A weatherproof box on the rover's deck holds the computer and carries a 7 kg sensor tower on its lid. Its right side and rear wall already exist as one bent piece of 2 mm sheet with a door. Please close the left side and the front.

Outside, the box measures 276 across and 295 from front to rear. At the bottom it stands on a gasket squeezed to 0.8, on a deck 382 above the ground. At the top, the lid's underside is at 674, with another 0.8 of gasket between. A flat rim is welded in just under the lid.

Inside the left wall stands a foot angle screwed to the deck. Its two M5 threads face outward, 15 above the box's lower edge and 122 either side of the wall's middle. The box must lift off when those screws are out. Rain, dust and shocks of three times the tower's weight are normal. Twelve a year.

Two separate plates would mean three welded corners. One L-shaped piece with a single bend leaves only the two seams where it meets the door half, so there is less to weld and less to leak.

The load hardly matters. Three times 7 kg is 206 N, spread round the whole box, or well under 1 MPa in 2 mm sheet. I choose 2 mm 5052 because it matches the neighbour at the seams, bends cleanly and takes a TIG weld.

The blank is cut by laser and bent once, with an inside radius of 3 mm. It is 290.4 high, which is the distance from deck to lid less both squeezed gaskets. The front covers the full 276 mm, and the side stops 2 mm short so that it butts against the rear wall.

Two 5.5 mm holes take the foot's screws from outside. Powder coat goes on after welding, so the seams are covered too.

CAD program (build123d, mm):

```python
"""Tower shell. One side and one end of the tower box; two are welded at their free edges.

It is drawn half a turn from its place on the rover: the left side lies at +x, and the front at -y.
The origin is the middle of the box, at its lower edge.
"""

from build123d import *

WALL_TOP = 356
RAIL = 20
DECK_T = 6
DECK_Z = WALL_TOP + RAIL
DECK_TOP = DECK_Z + DECK_T
WINDOW_R = 12
GASKET_SET = 0.8
TOWER_WIDTH = 276
TOWER_BOX_DEPTH = 295
TOWER_BOX_TOP = 680
SHELL_T = 2
SHELL_R = 3
TOWER_LID_T = 6
SHELL_SIDE_SCREW = (122, 15)
DOOR, DOOR_PLACE, DOOR_LAP, DOOR_SCREW_PITCH = 236, (-14, 146), 18, 218  # on the right side, for the plugs: from the middle, and above the box's foot
CLEAR = {2: 2.4, 2.5: 2.9, 3: 3.4, 4: 4.5, 5: 5.5, 6: 6.6, 8: 9}
CLINCH = {3: (4.2, 6.3, 1.5), 4: (5.4, 7.9, 2), 5: (6.4, 8.7, 2)}
X, Y, Z = Vector(1, 0, 0), Vector(0, 1, 0), Vector(0, 0, 1)
BELOW = (Align.CENTER, Align.CENTER, Align.MAX)
SIDES = (-1, 1)


def level(points, z, frame=Location()):
    return [(frame * Pos(x, y, z)).position for x, y in points]


def facing(point, out):
    return Plane(origin=point, z_dir=out).location


def holes(points, out, d, depth):
    """Plain holes into the face that looks along out."""
    with Locations(*[facing(p, out) for p in points]):
        Cylinder(d / 2, depth, align=BELOW, mode=Mode.SUBTRACT)


def nut_seats(rows, t):
    """Holes for clinch nuts. A row gives their size, their seats on the sheet's far face, and the way that face looks."""
    for size, points, out in rows:
        holes(points, out, CLINCH[size][0], t)


def strip(points, t, r):
    """The section of a bent sheet: one face runs through the points, and the metal lies to their left."""
    outer = [Vector(*p) for p in points]
    lefts = [Z.cross(b - a).normalized() for a, b in zip(outer, outer[1:])]
    mitres = [lefts[0], *[(a + b) / (1 + a.dot(b)) for a, b in zip(lefts, lefts[1:])], lefts[-1]]
    inner = [p + m * t for p, m in zip(outer, mitres)]
    with BuildSketch() as section:
        Polygon(*[(p.X, p.Y) for p in outer + inner[::-1]], align=None)
        for k in range(1, len(outer) - 1):
            turns_left = lefts[k - 1].cross(lefts[k]).Z > 0
            fillet(section.vertices().sort_by_distance(outer[k])[0], r + t if turns_left else r)
            fillet(section.vertices().sort_by_distance(inner[k])[0], r if turns_left else r + t)
    return section.sketch


SHELL_Z, SHELL_TOP = DECK_TOP + GASKET_SET, TOWER_BOX_TOP - TOWER_LID_T - GASKET_SET
DOOR_FRAME = Plane((TOWER_WIDTH / 2, *DOOR_PLACE), x_dir=Y, z_dir=X).location
DOOR_SCREWS = [(i * DOOR_SCREW_PITCH / 2, j * DOOR_SCREW_PITCH / 2) for i in (-1, 0, 1) for j in (-1, 0, 1) if i or j]
DOOR_NUTS = [(4, level(DOOR_SCREWS, -SHELL_T, DOOR_FRAME), -X)]
SHELL_SIDE_SCREWS = [(TOWER_WIDTH / 2, side * SHELL_SIDE_SCREW[0], SHELL_SIDE_SCREW[1]) for side in SIDES]


def door_opening():
    with BuildSketch() as opening:
        RectangleRounded(DOOR - 2 * DOOR_LAP, DOOR - 2 * DOOR_LAP, WINDOW_R)
    return opening.sketch


door = False

w, d = TOWER_WIDTH / 2, TOWER_BOX_DEPTH / 2
with BuildPart() as shell:
    extrude(strip([(-w, -d), (w, -d), (w, d - SHELL_T)], SHELL_T, SHELL_R), SHELL_TOP - SHELL_Z)
    holes(SHELL_SIDE_SCREWS, X, CLEAR[5], SHELL_T)
    if door:
        extrude(DOOR_FRAME * door_opening(), -SHELL_T, mode=Mode.SUBTRACT)
        nut_seats(DOOR_NUTS, SHELL_T)

result = shell.part
```
